- Three per machine, 60 a year: each carries a servo motor at the end of a slotted beam, in line with a ball screw.
- Datum: screw axis, 25 mm above the beam's face, and the beam's sawn end.
- Beam: T-slots with M5 nuts 30 mm either side of centre, and a third slot on centre, 8 mm deep, with an 8 mm reamed hole in its floor, 16 mm in from the end.
- Motor side: a flat adapter plate with a 34 mm round spigot, 2 mm long, and four M5 screws on a 47.14 mm square, each reaching 8 mm past the plate.
- A 30 mm coupling turns on the axis, from 30 mm inside the beam's end to 10 mm outside it.
- The motor weighs 1.7 kg, is 142 mm long and overhangs; torque 1.27 N m, 3.8 at peak.

The loads are small: 3.8 N m across screws 60 mm apart is 63 N, and the motor's weight, 17 N at 99 mm beyond the beam's end, pulls about 73 N on the rear pair of screws, 23 mm in. One of the three beams lies face down; there the bracket tips about the foot's inner end, and 17 N at 129 mm pulls about 104 N on the front pair, 21 mm from it. Alignment decides the shape, so I mill an angle from solid 6061, with bore and foot cut true to each other, and anodise it black.

The upright plate is 70 x 62 x 13 mm. Its 34 mm bore centres the adapter and lets the coupling through with 2 mm to spare all round. The plate hangs 6 mm below the beam's face, over the sawn end, which makes room for the lower motor screws. Those two threads are blind, because the foot lies right behind them; the upper two go through.

The foot is 30 mm long and 7 mm thick. Its top passes 3 mm under the coupling. Four M5 screws hold it in the slots, and an 8 mm dowel pressed into it fixes its place, since screws in T-slots can slide. The dowel is 24 mm long, to cross the open slot and reach 9.5 mm into the beam's hole. It leaves the bracket free to turn, so the foot is set square to the beam's edge before the screws are tightened.

Below the foot, the plate's back is milled 0.5 mm deeper, so that it stands clear of the sawn end. The dowel already sets that distance: with the back lying on the end, a cut 0.1 mm long or skew would keep the dowel out of its hole.

The model, in CadQuery:

```python
"""Motor bracket. Its origin is on the screw axis at the beam's sawn end; z runs toward the motor, and y away from the beam."""

import cadquery as cq


def grid(xs, ys):
    return [(x, y) for y in ys for x in xs]


def both(size):
    return (-size, size)


def square(side):
    return grid(both(side / 2), both(side / 2))


PITCH = {3: 0.5, 4: 0.7, 5: 0.8, 6: 1, 8: 1.25}
CLEARANCE = {3: 3.4, 4: 4.5, 5: 5.5, 6: 6.6, 8: 9}
RUN_OUT = 3  # pitches drilled past a blind thread
LEAD_IN = 0.5  # chamfer at the bore's mouth
BIG_DOWEL_TIGHT = 7.97
SLOT_PITCH = 30
AXIS_H = 25  # screw axis above the beam's face
BRACKET_W, BRACKET_H, BRACKET_T, BRACKET_R, BRACKET_BORE, BRACKET_THREAD = 70, 62, 13, 2, 34, 9.5
BRACKET_FOOT_L, BRACKET_FOOT_T = 30, 7
BRACKET_FOOT_HOLES = grid(both(SLOT_PITCH), (9, 23))
BRACKET_DOWEL = (0, 16)
BRACKET_RELIEF = 0.5  # gap to the sawn end, since the dowel sets the distance
NEMA_PITCH = 47.14
NEMA_HOLES = square(NEMA_PITCH)


def top(z):
    return cq.Workplane("XY", origin=(0, 0, z))


def back(y, z=0):
    """Looks along +y; its y runs down the piece's z."""
    return cq.Workplane(cq.Plane(origin=(0, y, z), xDir=(1, 0, 0), normal=(0, 1, 0)))


def tap(body, points, size, depth):
    """Blind threads with their tap drill."""
    return body.pushPoints(points).cboreHole(
        size - PITCH[size], size, depth, depth + RUN_OUT * PITCH[size]
    )


def bore(body, d, depth):
    """A seat with its lead-in."""
    return body.pushPoints([(0, 0)]).cskHole(d, d + 2 * LEAD_IN, 90, depth)


plate = (
    cq.Workplane("XY")
    .box(BRACKET_W, BRACKET_H, BRACKET_T, centered=(True, True, False))
    .edges("|Z")
    .fillet(BRACKET_R)
)
foot = (
    cq.Workplane("XY")
    .box(BRACKET_W, BRACKET_FOOT_T, BRACKET_FOOT_L, centered=(True, False, False))
    .translate((0, -AXIS_H, -BRACKET_FOOT_L))
)
# the plate's back below the foot
relief = (
    cq.Workplane("XY")
    .box(BRACKET_W, BRACKET_H / 2 - AXIS_H, BRACKET_RELIEF, centered=(True, False, False))
    .translate((0, -BRACKET_H / 2, 0))
)
bracket = plate.union(foot).cut(relief)

bracket = bore(bracket.copyWorkplane(top(BRACKET_T)), BRACKET_BORE, BRACKET_T)
bracket = tap(bracket.copyWorkplane(top(BRACKET_T)), NEMA_HOLES[:2], 5, BRACKET_THREAD)
bracket = (
    bracket.copyWorkplane(top(BRACKET_T))
    .pushPoints(NEMA_HOLES[2:])
    .hole(5, BRACKET_T)  # M5 through
    .copyWorkplane(back(BRACKET_FOOT_T - AXIS_H))
    .pushPoints(BRACKET_FOOT_HOLES)
    .hole(CLEARANCE[5], BRACKET_FOOT_T)
    .copyWorkplane(back(BRACKET_FOOT_T - AXIS_H))
    .pushPoints([BRACKET_DOWEL])
    .hole(BIG_DOWEL_TIGHT, BRACKET_FOOT_T)
)

result = bracket
```
